This is the positive pole of an electrolyser stack: 100 A enters by one cable and must spread over the last cell. The pack is 200 x 360 mm; positions are from its centre, x across and z up.

- The cable has an M10 lug, bolted at x 25, z 244, and may pull 190 N square to the plate.
- Steel rods of 10 mm stand at x ±109 and at z ±204, x 0 and ±50. Keep 2.5 mm away.
- Hydrogen and oxygen leave through plastic stubs at x ±65, z 153. Their barrels are 24 mm; their flanges, 42 mm with flats 37 apart and 4 mm thick, must lie flush with the cells' face and not turn.
- At x ±65, z -153 the manifolds end blind. Rubber caps 5 mm thick, 37.8 mm across with level ears to 43.6 mm, are squeezed there by 1 mm.
- Four guide bars of 8 mm pass at (-65, ±125), (65, -125) and (82, 125).

Hot potassium hydroxide wets the cells' face. We build 20 a year.

The plate needs a flat face against the cell, a sturdy tab and depth for the flanges. I cut it from 10 mm 316L, which stands lye far more cheaply than nickel. Laser cutting gives outline, tab and through holes; only the pockets are milled.

The tab is 20 mm wide, so 100 A over 200 mm² is 0.5 A/mm². It passes midway between two upper rods with 10 mm to each. The cable's pull acts 64 mm above the pack: 190 x 64 / 333 = 37 MPa at the root, which has 3 mm fillets. The lug hole is 10.5 mm.

Four equal pockets, 43 x 37.2 mm and 4 mm deep, lie in the cells' face. The upper two take the stubs, whose flats stop against the pocket's long sides, and have 25 mm holes for the barrels. The lower two stay closed, with 6 mm of steel behind, and squeeze a 5 mm cap by 1 mm. Corner radii of 10 mm let a stout cutter clear them. Bar holes are 8.5 mm.

CAD program (CadQuery, mm):

```python
"""Rear terminal plate. The positive pole, with the hydrogen and oxygen outlets.

Drawn lying down about the pack's centre: the pack's z is y here, and the cells' face is on top, at z = 10.
"""

import cadquery as cq

PORT_X, PORT_Z = 65, 153
ALIGN_X, ALIGN_Z, ALIGN_D = 65, 125, 8.5
KEY_BAR_X = 82  # the upper right bar stands off the pattern, so that the plate goes on only one way
PACK_W, PACK_H, PACK_R = 200, 360, 4
TERMINAL_T = 10
TAB_X, TAB_W, TAB_ROOT_R, TAB_HOLE_Z, TAB_HOLE = 25, 20, 3, 244, 10.5  # takes a cable lug M10
STUB_FLANGE_D, STUB_FLANGE_AF, STUB_FLANGE_T, STUB_HOLE = 42, 37, 4, 25
POCKET_W, POCKET_H, POCKET_R = STUB_FLANGE_D + 1, STUB_FLANGE_AF + 0.2, 10
INLETS = [(-PORT_X, -PORT_Z), (PORT_X, -PORT_Z)]  # catholyte, anolyte
OUTLETS = [(-PORT_X, PORT_Z), (PORT_X, PORT_Z)]  # hydrogen, oxygen
MANIFOLDS = INLETS + OUTLETS
ALIGNERS = [(-ALIGN_X, -ALIGN_Z), (-ALIGN_X, ALIGN_Z), (ALIGN_X, -ALIGN_Z), (KEY_BAR_X, ALIGN_Z)]


def layer_outline(hole_d, holes=MANIFOLDS, bar_hole=ALIGN_D, bars=ALIGNERS):
    """What all layers of the pack share: outline, manifold holes and holes for the alignment bars."""
    return (
        cq.Sketch()
        .rect(PACK_W, PACK_H)
        .vertices()
        .fillet(PACK_R)
        .reset()
        .push(holes)
        .circle(hole_d / 2, mode="s")
        .reset()
        .push(bars)
        .circle(bar_hole / 2, mode="s")
        .reset()
    )


ports = OUTLETS
cell_face = TERMINAL_T

outline = layer_outline(STUB_HOLE, ports)
tab = (
    cq.Workplane("XY")
    .moveTo(TAB_X - TAB_W / 2, PACK_H / 2)
    .lineTo(TAB_X - TAB_W / 2, TAB_HOLE_Z)
    .threePointArc((TAB_X, TAB_HOLE_Z + TAB_W / 2), (TAB_X + TAB_W / 2, TAB_HOLE_Z))
    .lineTo(TAB_X + TAB_W / 2, PACK_H / 2)
    .close()
    .extrude(TERMINAL_T)
)
lug_hole = cq.Workplane("XY").center(TAB_X, TAB_HOLE_Z).circle(TAB_HOLE / 2).extrude(TERMINAL_T)  # lug M10
pockets = (
    cq.Workplane("XY")
    .workplane(offset=cell_face - STUB_FLANGE_T)
    .pushPoints(MANIFOLDS)
    .rect(POCKET_W, POCKET_H)
    .extrude(2 * STUB_FLANGE_T)
    .edges("|Z")
    .fillet(POCKET_R)
)

plate = (
    cq.Workplane("XY")
    .placeSketch(outline)
    .extrude(TERMINAL_T)
    .union(tab)
    .edges("|Z")
    .edges(
        cq.selectors.BoxSelector(
            (TAB_X - TAB_W, PACK_H / 2 - 1, 0),
            (TAB_X + TAB_W, PACK_H / 2 + 1, TERMINAL_T),
        )
    )
    .fillet(TAB_ROOT_R)
    .cut(lug_hole)
    .cut(pockets)
)

result = plate
```
